- Side wall of a welded box girder that carries a furnace lid's lifting gear. Each girder has two such walls.
- Datum: girder middle, top of the bottom flange. The wall runs to 3,055 mm on both sides and stands 570 high between the flanges.
- Beyond 2,750 mm a bent end plate closes the girder. It slopes down at 35°, then turns upright at 3,055 with an inner bend radius of 25.
- Stiffeners stand inside at 0, 1,050, 1,900 and 2,700 mm either way.
- Worst load: 49 kN at 1,050 mm, hung 180 mm off the wall's face. Supports lie 3,000 mm out.
- The laser table takes 4 by 2 m.
- 24 walls a year.

The wall is 6,110 long and the table takes 4 m, so it needs a seam. Halfway would put the seam on the middle stiffener. This piece runs from 800 on one side to the far end, 3,855 in all, and leaves 2,255 for a shorter one. The seam is then 250 mm from the nearest stiffener. Turning the second wall end for end keeps the two seams 1,600 apart.

Laser-cut S355 plate, 10 thick, is far stronger than shear requires: 33 kN at the nearer support over two walls 356 high is under 5 MPa. The thickness serves the load hung on the face, which can bring 49 x 0.18 = 8.8 kN m into the plate in front of a stiffener.

The outer end follows the end plate: a 35° slope from 2,750, then a 25 mm radius into the upright edge.

CAD program (build123d, mm):

```python
"""Long web."""

from math import radians, tan
from build123d import *

GIRDER_H = 600
BOTTOM_FLANGE, TOP_FLANGE = (250, 15), (180, 15)
WEB_T, WEB_END, WEB_SPLICE, CREST_X, END_SLOPE = 10, 3055, 800, 2750, 35
WEB_H = GIRDER_H - BOTTOM_FLANGE[1] - TOP_FLANGE[1]
END_H = WEB_H - (WEB_END - CREST_X) * tan(radians(END_SLOPE))
CAP_R = 25
splice = -WEB_SPLICE

with BuildPart() as part:
    with BuildSketch() as outline:
        Polygon((splice, 0), (WEB_END, 0), (WEB_END, END_H), (CREST_X, WEB_H), (splice, WEB_H), align=None)
        fillet(outline.vertices().group_by(Axis.X)[-1].sort_by(Axis.Y)[-1], CAP_R)
    extrude(amount=WEB_T)

result = part.part
```
